Design the left outer panel of a tailless 1.9 kg drone, with the control surface that steers it in pitch and roll by at least 15° each way; it carries 35 N of lift, centred 180 mm out, in a 6 g pull-up. From the root leading edge, the root chord is 341 mm, and the tip, with a 219 mm chord, lies 385 mm out, 235 mm aft and 14.5 mm up, where a winglet laps 16 mm under it over 85 mm. A bonded frame goes in from below: a 10 × 128 mm sleeve 180 mm aft, ribs 1.5 and 101.5 mm out, a 5 × 400 mm spar, a 28 × 3 mm tongue 72 mm aft and a 13 × 7 mm plug 206 mm aft; a 23 × 12 × 23 mm servo of 0.2 N m with a 16 mm arm drives the surface through a rod, a 2 mm thick horn and a 2 × 340 mm stiffener, and 1,000 panels are needed a year.

There is no tail to trim the aircraft, so the section is reflexed: about 9 per cent thick, with its rear part turned slightly up. Steam-moulded bead foam gives that shape at low mass. The trailing edge is 3.1 mm thick at the root and 3.8 mm at the tip; 3 mm is as thin as the beads fill.

The elevon is moulded in one piece with the panel. It hangs on a foam web 1 mm thick and 3 mm wide just below the upper skin. The beads don't fill a 1 mm gap, so the mould leaves the web 3 mm thick, with the extra 2 mm on its underside. A heated bar, shaped to the gap below, then presses it to 1 mm against a strip that backs it from above. That is one more step on each panel. The model shows the panel after pressing. The servo's stall force, 0.2/0.016 = 12.5 N, spread over 60 mm of web, is 0.2 MPa, and no glued hinge is needed. A V gap below the web lets the surface move 28° down.

Foam doesn't carry the root moment; the frame does. Its grooves and pockets all open downward, so the frame drops in as a unit and the upper skin stays whole. The servo lies flat in a pocket from below too, and only its arm comes up, through a 14 × 22 mm slot. A fine groove runs behind the leading edge.

The model, in FreeCAD:

```python
"""Left wing. x runs outward, y aft and z up, with the root leading edge at (190, 106, 29.5).
The finished panel is moved to a frame of its own: the origin is at the root, 284 behind that edge and 29.5 below it, and x runs under the hinge."""

import math
import FreeCAD as App
import Part
from FreeCAD import Vector

ROOT_X, TIP_X = 190, 575
ROOT_NOSE, TIP_NOSE = (106, 29.5), (341, 44)
ROOT_TAIL, TIP_TAIL = (447, 32), (560, 50)
ROOT_HINGE_Y, TIP_HINGE_Y = 390, 508
EDGE_T = 3
AEROFOIL = [(0, 0, 0), (0.5, 0.85, 0.6), (2, 1.85, 1.2), (5, 3.1, 1.85), (10, 4.3, 2.4), (20, 5.45, 2.85), (30, 5.7, 2.95),
            (45, 5.15, 2.8), (60, 3.85, 2.35), (75, 2.2, 1.65), (90, 0.7, 0.75), (100, 0, 0)]
RIB_POINTS = 22
TRIP_SHARE = 0.04  # fine groove behind the leading edge
DRAFT = 1.5
SPLIT_Z = 30  # height of the tongue's upper face and of the plug's middle
LAP, LAP_Y = 16, (385, 470)  # half lap under the wing tip
JOINER_Y = 286
JOINER_Z = 33
SLEEVE_D = 10
WING_SLEEVE_L = 128
SPAR_D, SPAR_L, SPAR_SHARE, SPAR_DEPTH = 5, 400, 0.3, 3.5  # it ends 11 short of the winglet's lap
STIFFENER_D, STIFFENER_L, STIFFENER_Y = 2, 340, 31
PLY = 3
ROOT_PLY = 4
TONGUE_Y = 178
TONGUE_W = 28
TONGUE_OUT = 50
ROOT_RIB_X, OUTER_RIB_X, RIB_TOP = 191.5, 291.5, 41  # the root rib is sunk, so that the spar goes right through it
ROOT_RIB_Y, OUTER_RIB_Y = (156, 208, 250, 325), (250, 298)  # corners of their lower edges
ROOT_PLUG_X = 190.4
ROOT_PLUG_Y = 312
ROOT_PLUG = (12, 13, 7)
SERVO_CHANNEL = (9, 6)
ELEVON_SLOPE, ELEVON_T, ELEVON_GAPS = 4, 10.5, (2.5, 4.5)
HINGE_GAP, HINGE_BEVEL, HINGE_LAND = 3, 2.5, 2
WEB_T, CREASE = 1, 0.5  # the web as hot-pressed; the mould leaves it 3 thick, with the extra 2 on its underside
HORN_S = 156.5
HORN_T = 2
HORN_FOOT = (4, 25)
ARM_S = 154
ARM_R = 16
ARM_HUB = 4.8
ARM_SLOT_S, ARM_SLOT = ARM_S + 1.5, (14, 22)  # the arm swings in it with the link's eye, screw head and nut
SERVO_AHEAD, SERVO_Z = 89, -4.3
SERVO, SERVO_END, SERVO_BOSS, SERVO_LUGS = (23, 12, 23), 6, 4, 32  # 9 g class case: long, thick, high
SERVO_COVER = (52, 42, 1)
BALL_STAND = 3.5
LEAN = math.tan(math.radians(DRAFT))
WEB_Z = -CREASE - WEB_T / 2


def curve(rows, at, column=1):
    """A column of a table, read on a smooth curve that doesn't overshoot its rows."""
    xs, ys = [r[0] for r in rows], [r[column] for r in rows]
    rates = [(b - a) / (q - p) for p, q, a, b in zip(xs, xs[1:], ys, ys[1:])]
    slopes = [rates[0], *(2 * p * q / (p + q) if p * q > 0 else 0 for p, q in zip(rates, rates[1:])), rates[-1]]
    k = min(max(sum(x <= at for x in xs) - 1, 0), len(xs) - 2)
    h = xs[k + 1] - xs[k]
    t = (at - xs[k]) / h
    return (1 + 2 * t) * (1 - t) ** 2 * ys[k] + t * (1 - t) ** 2 * h * slopes[k] + t * t * (3 - 2 * t) * ys[k + 1] + t * t * (t - 1) * h * slopes[k + 1]


def steps(first, last, count):
    return [first + (last - first) * k / (count - 1) for k in range(count)]


def along_span(root, tip, x):
    return [a + (b - a) * (abs(x) - ROOT_X) / (TIP_X - ROOT_X) for a, b in zip(root, tip)]


def rounding(distance, radius):
    """0 at an edge, rising on a quarter circle to 1."""
    return math.sqrt(1 - (1 - min(max(distance / radius, 0), 1)) ** 2)


def chord_shares(last=1.0):
    """Stations of a rib, closer together at its ends."""
    return [(1 - math.cos(a)) / 2 for a in steps(0, math.acos(1 - 2 * last), RIB_POINTS)]


def section_height(share, chord, side):
    """The skin above (side 1) or below (-1) the chord line."""
    share = min(max(share, 0), 1)
    table = [(math.sqrt(at / 100), above, below) for at, above, below in AEROFOIL]
    edge = EDGE_T / 2 * share * rounding((1 - share) * chord, 2 * EDGE_T)
    return side * (curve(table, math.sqrt(share), 1 if side > 0 else 2) * chord / 100 + edge)


def wing_point(x, share, side):
    (y0, z0), (y1, z1) = along_span(ROOT_NOSE, TIP_NOSE, x), along_span(ROOT_TAIL, TIP_TAIL, x)
    return Vector(x, y0 + (y1 - y0) * share, z0 + (z1 - z0) * share + section_height(share, y1 - y0, side))


def wing_share(x, y):
    nose, tail = along_span(ROOT_NOSE, TIP_NOSE, x)[0], along_span(ROOT_TAIL, TIP_TAIL, x)[0]
    return (y - nose) / (tail - nose)


def skin_line(points, up):
    """One side of a rib, a cubic spline with a knot at each point. It leaves the nose square to the chord."""
    first, last = points[1] - points[0], points[-1] - points[-2]
    n = len(points) - 1
    # the slopes at the points follow from equal curvature on both sides of each
    shares, slopes = [0.0], [up * first.dot(up)]
    for k in range(1, n):
        shares.append(1 / (4 - shares[-1]))
        slopes.append(((points[k + 1] - points[k - 1]) * 3 - slopes[-1]) * shares[-1])
    slopes.append(last)
    for k in range(n - 1, 0, -1):
        slopes[k] = slopes[k] - slopes[k + 1] * shares[k]
    poles = [points[0], points[0] + slopes[0] * (1 / 3)]
    poles += [points[k] * 2 - points[k + 1] + (slopes[k] * 2 + slopes[k + 1]) * (1 / 3) for k in range(1, n)]
    poles += [points[n] - slopes[n] * (1 / 3), points[n]]
    spline = Part.BSplineCurve()
    spline.buildFromPolesMultsKnots(poles, [4] + [1] * (n - 1) + [4], [float(k) for k in range(n + 1)], False, 3)
    return spline.toShape()


def hinge_point(x, y):
    return wing_point(x, wing_share(x, y), 1)


def make_plane(origin, x_dir, z_dir):
    return App.Placement(origin, App.Rotation(x_dir, z_dir.cross(x_dir), z_dir, "ZXY"))


HINGE_ROOT, HINGE_TIP = hinge_point(ROOT_X, ROOT_HINGE_Y), hinge_point(TIP_X, TIP_HINGE_Y)
HINGE_WAY = (HINGE_TIP - HINGE_ROOT).normalize()
AFT = Vector(0, 0, 1).cross(HINGE_WAY).normalize()
HINGE = make_plane(HINGE_ROOT, HINGE_WAY, HINGE_WAY.cross(AFT))  # level across the hinge
ELEVON = make_plane(HINGE_ROOT, HINGE_WAY, App.Rotation(HINGE_WAY, -ELEVON_SLOPE).multVec(HINGE_WAY.cross(AFT)))  # the elevon's upper face
HINGE_SWEEP = math.degrees(math.atan2(HINGE_WAY.y, HINGE_WAY.x))
WING_PLACE = App.Placement(Vector(ROOT_X, ROOT_HINGE_Y, 0), App.Rotation(Vector(0, 0, 1), HINGE_SWEEP))  # in the panel's own frame the hinge lies over the x axis


def on_rib(x, behind, above):
    """Where a line parallel to the hinge crosses the rib at x."""
    start = ELEVON.multVec(Vector(0, behind, above))
    return start + HINGE_WAY * ((x - start.x) / HINGE_WAY.x)


def ring(outline, z, radius, grow, plane):
    """A convex polygon, anticlockwise, with its corners rounded and then all of it grown."""
    corners = []
    for k in range(len(outline)):
        before, at, after = (Vector(*outline[j % len(outline)], z) for j in (k - 1, k, k + 1))
        n1 = (at - before).cross(Vector(0, 0, 1)).normalize()
        n2 = (after - at).cross(Vector(0, 0, 1)).normalize()
        mitre = (n1 + n2) * (1 / (1 + n1.dot(n2)))
        if radius:
            centre = at - mitre * radius
            points = [centre + n * (radius + grow) for n in (n1, (n1 + n2).normalize(), n2)]
        else:
            points = [at + mitre * grow]
        corners.append([plane.multVec(p) for p in points])
    edges = []
    for corner, following in zip(corners, corners[1:] + corners[:1]):
        if radius:
            edges.append(Part.Arc(*corner).toShape())
        edges.append(Part.LineSegment(corner[-1], following[0]).toShape())
    return Part.Wire(edges)


def pocket(outline, floor_z, depth, radius=3.0, grow=0.0, plane=App.Placement(), draft=DRAFT):
    """A drafted pocket on a polygon. It opens upward, or downward if depth is negative."""
    floor = ring(outline, floor_z, radius, grow, plane)
    mouth = ring(outline, floor_z + depth, radius, grow + abs(depth) * math.tan(math.radians(draft)), plane)
    return Part.makeLoft([floor, mouth], True, True)


def rectangle(x, y, width, length):
    return [(x + i * width / 2, y + j * length / 2) for i, j in ((-1, -1), (1, -1), (1, 1), (-1, 1))]


def bar(points, plane, way):
    """A polygon on a plane, extruded."""
    corners = [plane.multVec(Vector(x, y, 0)) for x, y in points]
    return Part.Face(Part.makePolygon(corners + corners[:1])).extrude(way)


def groove(start, end, diameter, depth=25.0):
    """A round-bottomed groove for a tube or a lead. It opens downward, or upward if depth is negative."""
    way, radius = (end - start).normalize(), diameter / 2 + 0.05
    mouth = radius + LEAN * abs(depth)
    plane = make_plane(start, Vector(0, 0, 1).cross(way), way)
    right, bottom, left, mouth_left, mouth_right = (plane.multVec(Vector(x, y, 0)) for x, y in (
        (radius, 0), (0, math.copysign(radius, depth)), (-radius, 0), (-mouth, -depth), (mouth, -depth)))
    sides = Part.makePolygon([left, mouth_left, mouth_right, right])
    profile = Part.Wire([Part.Arc(right, bottom, left).toShape(), *sides.Edges])
    return Part.Face(profile).extrude(end - start)


def end_cut(nose, tail, way):
    """What is cut from the end of a moulding, so that its face has draft above and below the line from nose to tail."""
    along = (tail - nose).normalize()
    plane = make_plane(nose - along * 60, Vector(way, 0, 0), along)
    outline = [(0, 0), (-30 * LEAN / 2, 30), (60, 30), (60, -30), (-30 * LEAN / 2, -30)]
    return bar(outline, plane, along * ((tail - nose).Length + 160))


def wing_parting(x):
    """The widest line of a panel's rib, from its nose to the hinge."""
    return wing_point(x, 0, 1) - Vector(0, 0, 0.3), on_rib(x, -HINGE_GAP / 2, WEB_Z)


def wing_rib(x):
    """A rib as far as the hinge: a narrow land, and a bevel below it that lets the elevon go down."""
    corners = [on_rib(x, -HINGE_GAP / 2, 0), on_rib(x, -HINGE_GAP / 2, -HINGE_LAND), on_rib(x, -HINGE_GAP / 2 - HINGE_BEVEL, -ELEVON_T)]
    skins = []
    for side, last in ((1, corners[0]), (-1, corners[-1])):
        points = [wing_point(x, share, side) for share in chord_shares(wing_share(x, last.y))]
        skins.append(skin_line([*points[:-1], last], Vector(0, 0, 1)))
    return Part.Wire([skins[0], *Part.makePolygon(corners).Edges, skins[1]])


def elevon_blank():
    """The elevon with its hinge web, whose front edge reaches into the panel."""
    inner, outer, half = ROOT_X + ELEVON_GAPS[0], TIP_X - ELEVON_GAPS[1], HINGE_GAP / 2
    corners = [on_rib(inner, -8, 0), on_rib(outer, -8, 0), wing_point(outer, 1, 1), wing_point(inner, 1, 1)]
    chord = ELEVON.inverse().multVec(corners[-1]).y + 2
    plane = make_plane(HINGE_ROOT - HINGE_WAY * 20, ELEVON.Rotation.multVec(Vector(0, 1, 0)), HINGE_WAY)
    web_top, web_bottom = WEB_Z + WEB_T / 2, WEB_Z - WEB_T / 2
    outline = [(half, 0), (half, web_top), (-half - 1, web_top), (-half - 1, web_bottom), (half, web_bottom),
               (half, -HINGE_LAND), (half + HINGE_BEVEL, -ELEVON_T), (chord, 0.2 - EDGE_T), (chord, 0)]
    elevon = bar(outline, plane, HINGE_WAY * ((HINGE_TIP - HINGE_ROOT).Length + 60))
    return elevon.common(pocket([(p.x, p.y) for p in corners], 20, 40, 4, -0.6))


def wing_blank():
    wing = Part.makeLoft([wing_rib(ROOT_X - 4), wing_rib(TIP_X + 4)], True, True)
    wing = wing.cut([end_cut(*wing_parting(ROOT_X), -1), end_cut(*wing_parting(TIP_X), 1)])
    return wing.fuse(elevon_blank())


def spar_line():
    """Start and direction of the spar, which begins in the root rib"""
    root, tip = (wing_point(x, SPAR_SHARE, -1) + Vector(0, 0, SPAR_D / 2 + SPAR_DEPTH) for x in (ROOT_RIB_X, TIP_X))
    return root, (tip - root).normalize()


def lap_outline(grow=0.0):
    return [(TIP_X - LAP - grow, LAP_Y[0] + 3 - grow), (TIP_X + 5, LAP_Y[0] - 1 - grow), (TIP_X + 5, LAP_Y[1] + 1 + grow), (TIP_X - LAP - grow, LAP_Y[1] - 3 + grow)]


LAP_Z = TIP_NOSE[1] + 3
SERVO_TOP = ARM_S - ARM_HUB - 0.5 - SERVO_BOSS  # the case's upper face, along the hinge
SERVO_MIDDLE = -SERVO_AHEAD - SERVO[0] / 2 + SERVO_END
SERVO_COVER_AT = (ARM_S - 14, SERVO_MIDDLE, SERVO_Z - SERVO[1] / 2 - 2.5)
SERVO_LEAD_AT = HINGE.multVec(Vector(SERVO_TOP - SERVO[2], SERVO_MIDDLE - 7, SERVO_Z))
WING_LEAD_AT = Vector(ROOT_PLUG_X + ROOT_PLUG[0] + 8, ROOT_PLUG_Y, SPLIT_Z)
STIFFENER_AT = ELEVON.multVec(Vector(HORN_S + 55 - STIFFENER_L / 2, STIFFENER_Y, -4.8))


def wing_under_cuts():
    """Grooves and pockets that open downward"""
    start, way = spar_line()
    roof, tilted = SERVO_Z + SERVO[1] / 2, {"plane": HINGE, "draft": DRAFT + 2}
    ribs = [pocket(rectangle(x, (ends[0] + ends[-1]) / 2, width, ends[-1] - ends[0] + 0.2), RIB_TOP, -24, 0)
            for x, width, ends in ((ROOT_RIB_X, 2 * ROOT_PLY, ROOT_RIB_Y), (OUTER_RIB_X + PLY / 2, PLY + 0.05, OUTER_RIB_Y))]
    return [groove(start - way * 6, start + way * (SPAR_L + 1), SPAR_D), *ribs,
            groove(Vector(ROOT_X - 6, JOINER_Y, JOINER_Z), Vector(ROOT_X + WING_SLEEVE_L + 0.3, JOINER_Y, JOINER_Z), SLEEVE_D),
            pocket(rectangle(ROOT_X + TONGUE_OUT / 2 - 4, TONGUE_Y, TONGUE_OUT + 8.4, TONGUE_W + 0.2), SPLIT_Z, -22, 2),
            pocket(rectangle(ROOT_PLUG_X, ROOT_PLUG_Y, 2 * ROOT_PLUG[0], ROOT_PLUG[1] + 0.1), SPLIT_Z + ROOT_PLUG[2] / 2, -22, 0),  # ends in a shoulder behind the plug
            pocket(rectangle(WING_LEAD_AT.x - 5, ROOT_PLUG_Y, 14, SERVO_CHANNEL[0] - 1), SPLIT_Z + SERVO_CHANNEL[1] / 2, -20, 1),
            groove(WING_LEAD_AT, SERVO_LEAD_AT + Vector(4, 1, 0), 4.5),
            pocket(rectangle(SERVO_TOP - SERVO[2] / 2 + 2, SERVO_MIDDLE, SERVO[2] + SERVO_BOSS + 3, SERVO[0] + 0.3), roof, -26, 0.3, **tilted),
            pocket(rectangle(SERVO_TOP - 5.5, SERVO_MIDDLE, 3, SERVO_LUGS + 1), roof + 0.2, -26, 0, **tilted),
            pocket(rectangle(ARM_SLOT_S, -SERVO_AHEAD, *ARM_SLOT), 14, -40, 3, **tilted),  # slot for the arm
            pocket(rectangle(*SERVO_COVER_AT[:2], SERVO_COVER[0] + 0.6, SERVO_COVER[1] + 0.6), SERVO_COVER_AT[2], -12, 4, **tilted),
            pocket(lap_outline(0.1), LAP_Z, -18, 0),
            groove(STIFFENER_AT - HINGE_WAY, STIFFENER_AT + HINGE_WAY * (STIFFENER_L + 1), STIFFENER_D, 8),
            pocket(rectangle(HORN_S, sum(HORN_FOOT) / 2 + 0.5, HORN_T - 0.04, HORN_FOOT[1] - HORN_FOOT[0] - 3), 0.5, -14, 0, plane=ELEVON, draft=DRAFT + ELEVON_SLOPE - 0.5)]  # the horn's slot


def skin_groove(start, end):
    """A fine V line in the upper skin."""
    way = (end - start).normalize()
    plane = make_plane(start, Vector(0, 0, 1).cross(way), way)
    return bar([(0, -0.6), (2, 1.4), (-2, 1.4)], plane, end - start)


def wing_top_cuts():
    """The line behind the leading edge, the two lines that mark the servo's place, and a trough under the ball link."""
    trough = [HINGE.multVec(Vector(ARM_S + BALL_STAND + s, behind - SERVO_AHEAD, SERVO_Z + ARM_R + above)) for s, behind, above in ((0, 4, -2), (-1.8, 34, 0))]
    marks = [[HINGE.multVec(Vector(ARM_S + s, behind - SERVO_AHEAD, 0)) for s in (-32, 34)] for behind in (-5, 5)]
    return [groove(*trough, 6, -6), skin_groove(wing_point(ROOT_X - 3, TRIP_SHARE, 1), wing_point(TIP_X + 3, TRIP_SHARE, 1)),
            *(skin_groove(*(hinge_point(p.x, p.y) for p in ends)) for ends in marks)]


def make_left_wing():
    """The panel with its elevon, in its own frame."""
    wing = wing_blank().cut(wing_under_cuts()).cut(wing_top_cuts()).removeSplitter()
    return wing.transformed(WING_PLACE.inverse().toMatrix())


result = make_left_wing()
Part.show(result)
```
